A pivot pin in our robot's suspension must neither wander out nor turn. Please design the piece that holds it.

The pin is 30 mm in diameter and sticks out through a 10 mm steel lug. Take the pin's axis and the lug's outer face as datum. Just outside that face the pin has a slot across its upper side, 6.4 mm wide, starting 0.2 mm inside the face. Its flat bottom is 10 mm above the axis. The lug has two M8 threads, 22 mm to each side of the axis and 26 mm above it. Its face is flat for at least 40 mm to each side at that height, and up to 115 mm above the axis.

Bush friction can push the pin along with 1 kN and turn it with 15 N m. The place is low over a dusty floor. The pin must come out for service with hand tools. We need 450 a year.

One flat plate can do both jobs: its edge sits in the slot and stops the pin sliding, and the slot's flat bottom against that edge stops it turning.

The slot is 6.4 wide, so I take 6 mm sheet, which leaves 0.2 on each side while the plate lies flat on the lug. The lower edge is 10.1 above the axis, 0.1 off the slot's flat, so the plate reaches 4.9 into the pin. About 75 mm² of it is then in the slot, and 1 kN gives 13 MPa.

S235 is ample at that pressure. The plate is laser-cut with no bends, and zinc plated against damp dust. It is 72 by 30 mm, which leaves metal around two 9 mm holes for the M8 screws. The corners are rounded to 3. Two screws out, and the plate lifts clear of the pin.

The model, in CadQuery:

```python
"""Keeper."""

import cadquery as cq

PIVOT_D = 30
KEEPER_T = 6
KEEPER_BITE = 5
KEEPER_SCREWS = [(x, 26) for x in (-22, 22)]
CLEAR = {3: 3.4, 4: 4.5, 5: 5.5, 6: 6.6, 8: 9, 10: 11, 12: 13.5}

result = (
    cq.Workplane("XY", origin=(0, PIVOT_D / 2 - KEEPER_BITE + 0.1, 0))
    .box(72, 30, KEEPER_T, centered=(True, False, False))
    .edges("|Z")
    .fillet(3)
    .cut(
        cq.Workplane("XY")
        .pushPoints(KEEPER_SCREWS)
        .circle(CLEAR[8] / 2)
        .extrude(KEEPER_T)
    )
)
```
